Between a heated vacuum chamber, whose wall may reach 280 °C in a fault, and the wiring bay below it lies this insulation, in a space 25 high, 429 wide and 558 long that starts 30 behind the case front. From the centre line and the case front, four posts of 14 x 1.9 pass through at x ±172, y 184 and 336; heater leads at x ±168, y 114, 260 and 407; an earth wire at x -30, y 505; and two thermostat bulbs, 4 x 125, at x -161, y 298 and x 161, y 222. The insulation lies on the upper edges of two 1.9 sheets, at y 183 and 337 and from x -158 to 158, and on a ledge from y 556 to the rear. The bulbs already stand up on their soft capillaries when the insulation is laid, and are guided by hand into pockets as the chamber comes down; side insulation then stands on it from x ±188 outwards, and 400 sets a year are built.

This layer has to keep a chamber at up to 280 °C from heating the wiring, and let posts, wires and bulbs through. Ceramic fibre board stands that heat and is stiff enough to lie on a few supports and carry the side insulation. It is routed to 426 x 546 and fills the 25 mm height.

It goes in before the chamber and is lowered over the posts and bulbs, so it can be one piece with closed holes, with no slits to leak hot air.

There are thirteen holes, each round and larger than a router cutter. The four for the posts are 30, which clears a 14 mm post by 8 each side. Their outer edges end at x 187, just inside the side insulation. Seven holes of 20 pass the heater leads and the earth wire. The two for the bulbs are 32, because a bulb leans on its capillary while it is being guided into its pocket.

CAD program (CadQuery, mm):

```python
"""Bottom insulation. The origin is the middle of its underside, on the centre line and 307 behind the case front; y runs to the rear."""

import cadquery as cq

CASE_W = 432
CASE_H = 500
FOOT_H = 32
HALF = CASE_W / 2
TOP = FOOT_H + CASE_H
MID = TOP - HALF  # height of the chamber's axis
BORE = 305
WALL = 3.42
OUT = BORE / 2 + WALL
PLATE_T = 6.35
RIB_Y = (184, 330)  # three even bays
RIB_SCREWS = [(-172, -120), (172, -120)]
BOARD_T, BOARD_HALF, BOARD_Y, BOARD_L = 25, 213, 34, 546
POST_HOLE, LEAD_HOLE, BULB_HOLE = 30, 20, 32  # a bulb passes its hole at a slant, from the wiring bay
HEATER_Y = (114, 260, 407)
HEATER_T = 5
BUSH_H = 5
SPREADER_T = 2.28
POCKET_OFF = 38
POCKET_D = 6.35
POCKETS = [(s * (OUT + SPREADER_T + POCKET_D / 2), HEATER_Y[1] - s * POCKET_OFF, MID) for s in (-1, 1)]
BOND_X = -30
LEAD_Y = 505
LEAD_X = OUT + SPREADER_T + HEATER_T + BUSH_H
SIDES = (-1, 1)


def board(width, length, holes=()):
    slab = cq.Workplane("XY").box(width, length, BOARD_T, centered=(True, True, False))
    for x, y, d in holes:
        slab = slab.faces(">Z").workplane(origin=(0, 0, BOARD_T)).moveTo(x, y).hole(d)
    return slab


holes = [(x, y, POST_HOLE) for x, _ in RIB_SCREWS for y in (RIB_Y[0], RIB_Y[1] + PLATE_T)]
holes += [(s * LEAD_X, y, LEAD_HOLE) for s in SIDES for y in HEATER_Y] + [(BOND_X, LEAD_Y, LEAD_HOLE)]
holes += [(x, y, BULB_HOLE) for x, y, _ in POCKETS]

result = board(2 * BOARD_HALF, BOARD_L, [(x, y - BOARD_Y - BOARD_L / 2, d) for x, y, d in holes])
```
